The folding arm of a spraying drone is locked by a hinged collar. An M4 stud pulls the collar shut, and this pin anchors the stud's threaded end while letting it swing aside.

Requirements:
- It lies across a die-cast lug 22 mm wide and 15 mm in diameter, which will be bored to suit. A 4.8 mm slot in the middle of the lug takes the stud.
- The stud crosses the pin's axis at right angles, at mid-length. Turning the stud with a key must set the pull.
- Pull: 900 N while locked.
- The stud swings 118° by hand each time the arm is folded.
- Nothing may stand out of the lug's sides.
- Pesticide, dust and daily washing, with no lubrication.
- 6,000 a year.

The pin is both pivot and nut. It is turned from stainless 420 bar, which is strong and stands washing, and tapped M4 right through the middle. The thread is 7.9 mm long, about twice the stud's diameter.

That cross hole decides the diameter. At 7.9 mm nearly 2 mm of steel remains on each side of the thread. With 450 N on each half of the lug, centred 6.2 mm from the middle, the bending moment is 2.8 N·m and the stress in the drilled section about 200 MPa. A 6 mm pin would keep only 1 mm on each side, and would yield.

The length is 20 mm, so that each end lies 1 mm inside the lug. One end has a 0.5 mm chamfer to start it into the bore. It needs no head or clip: once the stud is screwed through it, the slot keeps the pin from sliding out. But the slot is 4.8 mm wide at its floor and, with its casting draft, nearly 5 mm at the stud. The 4 mm stud so has almost 0.5 mm of play to each side, and almost 0.6 mm when it is swung up, where the slot is wider. A pin as long as the lug is wide could stand that far out of it, which the brief forbids, and at 21 mm an end could still just come out. At 20 mm the ends stay at least 0.4 mm inside.

The model, in CadQuery:

```python
"""Anchor pin."""

import cadquery as cq

PIN_D = 10
COLLAR_W = 22
CROSS_PIN_D = 7.9
PIN_INSET = 1  # at each end; the stud's play in its slot lets the pin slide by almost 0.6


def cross_pin(hole):
    r, h = CROSS_PIN_D / 2, COLLAR_W / 2 - PIN_INSET
    pin = cq.Workplane("XY").circle(r).extrude(h, both=True).faces(">Z").edges().chamfer(0.5)
    return pin.cut(cq.Workplane("YZ").circle(hole / 2).extrude(PIN_D, both=True))


result = cross_pin(4)
```
